- Links a crank to the slider of a paint pump.
- Crank pin: 20 mm, hardened, standing 20.5 mm out from the crank's web. Slider pin: 12 mm. The pins are 75 mm apart.
- The slider end works in a slot 16.4 mm wide and 30 mm long, whose floor is 12.5 mm below the pin. This slot is all that holds the rod sideways.
- Motion: 19 mm crank radius at 199 rpm, so the rod swings about 15 degrees each way.
- Load: 6.9 kN pull and 7.2 kN push, every turn.
- The slot is packed with grease; the crank end gets none from outside.
- 2,000 a year.

The crank pin turns fully under load and gets no grease, so that eye takes a sealed needle bearing, HK2020-2RS, pressed into a 25.97 mm bore. The brief's pin is too short for it: 20 mm of bearing on 20.5 mm of pin puts the outer seal on the chamfer at the pin's end, where it can't keep the grease in. The crank's designer is asked for a pin 5 mm longer, standing out 25.5 mm, before any rod is fitted; the front cover still clears it by 7 mm. The slider pin only rocks, in grease, so a wrapped bronze bush is enough. Its bore is the 14 mm H7 that such a bush is made for, 14.000 to 14.018 mm. Bored 0.03 mm under, like the needle bearing's, it could squeeze the bush onto its pin.

The rod is ductile iron, sand-cast with its parting plane through the middle and 2 to 3 degrees of draft. Machining is limited to facing and boring both eyes in one set-up, which keeps them parallel.

The big eye is 20 mm wide to suit its bearing. The small eye is faced to 16 mm, so the 16.4 mm slot guides the rod, and at 22 mm across it swings freely in the 30 mm length.

The weakest section is beside the small bore, about 3.9 x 16 mm on each side: 6.9 kN / 124 mm² = 56 MPa. The shank, 14 x 12 mm, sees 44 MPa in compression. Both are low for this iron, which matters with a load that reverses every turn. But a sharp corner where the shank meets an eye can double the stress there or worse, so 2 mm fillets run round both ends of the shank. Its own edges are rounded 1 mm to let them.

The part in FreeCAD (millimetres):

```python
"""Connecting rod."""

import math
import FreeCAD as App
import Part
from FreeCAD import Vector

TIGHT = 0.03
DRAFT = 2
CON_ROD = 75
CON_T = 16
GATE_FLAT = 17.8
BIG_END_T = 20
FILLET = 2  # where the shank meets the eyes
ROUND = 1  # on the shank's own edges, so that the fillets run round it


def cone(point, d, length, draft=DRAFT):
    """A drafted boss that narrows along +Z."""
    top = d / 2 - length * math.tan(math.radians(draft))
    return Part.makeCone(d / 2, top, length, Vector(*point))


def corners(shape, y):
    """Selects the edges where the shank meets an eye, near y."""
    box = App.BoundBox(-8, y - 3, 1, 8, y + 3, 7)
    return [e for e in shape.Edges if box.isInside(e.CenterOfMass)]


def rod_casting():
    top = 14 / 2 - 6 * math.tan(math.radians(3))
    section = Part.makePolygon([
        Vector(-14 / 2, 0, 0),
        Vector(14 / 2, 0, 0),
        Vector(top, 0, 6),
        Vector(-top, 0, 6),
        Vector(-14 / 2, 0, 0),
    ])
    shank = Part.Face(section).extrude(Vector(0, -CON_ROD, 0))
    long_edges = [
        e for e in shank.Edges if e.Length > CON_ROD / 2 and e.CenterOfMass.z > 1
    ]
    shank = shank.makeFillet(ROUND, long_edges)

    half = shank.fuse(cone((0, 0, 0), 37, BIG_END_T / 2))
    half = half.fuse(cone((0, -CON_ROD, 0), 22, CON_T / 2)).removeSplitter()
    half = half.makeFillet(FILLET, corners(half, -18) + corners(half, 10 - CON_ROD))
    return half.fuse(half.mirror(Vector(0, 0, 0), Vector(0, 0, 1))).removeSplitter()


gate = Part.makeBox(10, 60, 2 * BIG_END_T, Vector(GATE_FLAT, -60 / 2, -BIG_END_T))
big_bore = Part.makeCylinder((26 - TIGHT) / 2, 2 * CON_T, Vector(0, 0, -CON_T))  # HK2020
small_bore = Part.makeCylinder(
    14 / 2, 2 * CON_T, Vector(0, -CON_ROD, -CON_T)
)  # H7, for a wrapped bush

result = rod_casting().cut(gate).cut(big_bore).cut(small_bore).removeSplitter()
Part.show(result)
```
